This panel closes the upper bay of a carousel's side frame, so that nothing on a passing carrier can catch in it. There are two per machine, 120 a year.

The bay lies between two steel posts with facing sides 790 mm apart. Below it is a plate whose top edge is our datum; above, another plate starts at 1,845 mm. The panel's face lies flush with the posts' inner faces and is joined to the posts for good.

A fixed axle stands on the bay's centre line, 1,358 mm above the datum, and can be set 10 mm up or down. A hub with a toothed wheel of 495 mm diameter is pushed onto it from the carriers' side, and the wheel ends up behind the panel. A larger toothed wheel on the same hub, 867 mm in diameter and with six openings of 220 mm, stays 18 mm in front of the panel. The load is no more than a hand leaning on it. The room is dry.

Nothing but a hand loads this panel, so 1 mm DC01 sheet is enough, cut by laser and folded on the brake. It is a shallow channel 790 mm wide and 1,843 mm high, which leaves 1 mm to the plate at each end.

The two long edges are folded back by 17 mm. They lie against the posts' facing sides, where they are welded, and they stiffen the sheet along its height. The folds have an inside radius of 3 mm.

The wheel has to pass through during assembly, so the panel has a round window centred on the axle. At 560 mm it leaves (560 - 495) / 2 = 32.5 mm around the wheel, and still 22.5 mm when the axle stands at either end of its adjustment. The laser cuts it in the same pass as the outline, so it costs no extra setup. The larger wheel screens the window from the carriers, except at its own openings, where a loose wire end could still reach in. As drawn, the panel therefore misses its purpose there, and the six openings must be closed: a ring of 1 mm sheet, 200 mm inside and 780 mm outside, screwed to the front of the larger wheel, covers them and clears the hub and the chain.

The part in OpenSCAD (millimetres):

```openscad
// Upper wall. Its lower edge lies on z = 0, 1 mm above the brief's datum; the heights among the constants are measured from the floor.

$fn = 96;

PITCH = 25.4;
MAIN_TEETH = 106;
CARRIERS = 8;
CARRIER_LINKS = 34;
LOOP_LINKS = CARRIERS * CARRIER_LINKS;
TURN_LINKS = floor(MAIN_TEETH / 2);
RUN_LINKS = floor(LOOP_LINKS / 2) - TURN_LINKS;
RUN = RUN_LINKS * PITCH;
RETURN_Z = 1305;
HEAD_Z = RETURN_Z + RUN;
POST_D = 80;
FRAME_Y = 475;
BAY = 2 * (FRAME_Y - POST_D);
WALL_T = 1;
WALL_LEG = 17;
WALL_WINDOW = 560;
LONG_BEND_R = 3;  // inside radius of the long folds
MIDDLE_Z = 2000;
MIDDLE_H = 110;
TOP_Z = 3950;
TOP_H = 100;
UPPER_WALL = [MIDDLE_Z + MIDDLE_H / 2 + 1, TOP_Z - TOP_H / 2 - 1];
eps = 0.01;

module rounded_rectangle(x, y, r) {
    offset(r = r) square([x - 2 * r, y - 2 * r], center = true);
}

// A folded U with its back on the X axis and its legs toward +Y; radius is the inside radius.
module channel_section(web, leg, t, radius) {
    translate([0, leg])
        difference() {
            rounded_rectangle(web, 2 * leg, radius + t);
            rounded_rectangle(web - 2 * t, 2 * (leg - t), radius);
            translate([-web / 2 - eps, 0]) square([web + 2 * eps, leg + eps]);
        }
}

module inner_wall(low, high, axle_z) {
    difference() {
        linear_extrude(height = high - low)
            channel_section(BAY, WALL_LEG, WALL_T, LONG_BEND_R);
        // the 495 mm wheel passes through here
        translate([0, -eps, axle_z - low])
            rotate([-90, 0, 0])
                cylinder(h = WALL_T + 2 * eps, r = WALL_WINDOW / 2, $fn = 360);
    }
}

inner_wall(UPPER_WALL[0], UPPER_WALL[1], HEAD_Z);
```
